- Closing member of a 3 inch water valve: shuts the bore, and lies edge-on to the flow when open.
- Datum: shaft axis Z, with the origin on the pipe axis.
- Rubber seat: bore 77.8 mm, to be squeezed 0.3 to 0.8 mm all round. Two flats in it, 74.4 mm apart along Z, must seal at every angle.
- Shaft: 13.92 mm, right through. A 5 mm parallel dowel crosses it at Z 5, square to the closing face, and is reamed in place.
- The pipes, 78 mm in the bore, begin 23 mm from the shaft axis; it must swing inside them.
- At least 55% of the seat's bore must stay clear when open.
- Load: 10.3 bar on either face, 5.1 kN in all; 33 N·m through the dowel.
- Wet for life, −10 to 100 °C. Quantity: 10,000 a year.

A rim that must seal on rubber for years may not rust, so this is 316 stainless. Investment casting gives the thin tapered blade and round hub close to size.

The rim is part of a 79.1 mm sphere, turned about the shaft bore from 0.7 mm of stock. It squeezes the seat by 0.65 mm. The hub is cut flat at 76 mm, 0.8 mm into each of the seat's flats.

A 22 mm hub leaves 4 mm round the 14 mm bore and blocks 22 × 76 / 4,754 = 35% of the passage. The blade tapers from 9 mm at the axis to about 4.8 mm at the rim. Where it leaves the hub, bending is 19.5 N·m / 779 mm³ = 25 MPa at 10.3 bar, and 10 mm blends ease the corner.

The dowel hole is reamed to 4.98 mm together with the shaft. A shallow sunk panel carries the heat number.

The part in CadQuery (millimetres):

```python
"""Disc."""

import cadquery as cq

disc_d, disc_length, disc_hub, disc_blend = 79.1, 76, 22, 10
blade_root, blade_rim, rim_round, disc_stock = 9, 4.5, 2, 0.7
panel_x, panel_size, panel_floor = 21.5, (28, 9), 2.5
pin_d = 5
pin_z = 5
pin_hole = pin_d - 0.02  # the stock undersize reamer for dowels
stem_size = 14


def disc_casting():
    """Blade and hub as cast, with stock on the spherical rim."""
    r = disc_d / 2 + 3
    section = [
        (-r, -blade_rim / 2),
        (0, -blade_root / 2),
        (r, -blade_rim / 2),
        (r, blade_rim / 2),
        (0, blade_root / 2),
        (-r, blade_rim / 2),
    ]
    hub = cq.Workplane("XY").circle(disc_hub / 2).extrude(r, both=True)
    disc = (
        cq.Workplane("XY")
        .polyline(section)
        .close()
        .extrude(r, both=True)
        .union(hub)
        .edges("|Z")
        .edges(cq.selectors.BoxSelector((-disc_hub, -disc_hub, -1), (disc_hub, disc_hub, 1)))
        .fillet(disc_blend)
    )
    disc = (
        disc.intersect(cq.Workplane("XZ").sphere(disc_d / 2 + disc_stock))
        .faces("%SPHERE")
        .edges()
        .filter(lambda e: abs(e.Center().y) > 1)
        .fillet(rim_round)
    )
    # sunk panel for the heat number
    panel = (
        cq.Workplane("ZX", origin=(panel_x, panel_floor, 0))
        .rect(*panel_size)
        .extrude(blade_root)
        .edges("|Y")
        .fillet(1)
    )
    return disc.cut(panel)


casting = disc_casting()
stem_bore = cq.Workplane("XY").circle(stem_size / 2).extrude(disc_length, both=True)
pin_bore = cq.Workplane("XZ", origin=(0, 0, pin_z)).circle(pin_hole / 2).extrude(disc_d, both=True)

result = (
    casting.intersect(cq.Workplane("XZ").sphere(disc_d / 2))
    .intersect(cq.Workplane("XY").cylinder(disc_length, disc_d))
    .cut(stem_bore)
    .cut(pin_bore)
)
```
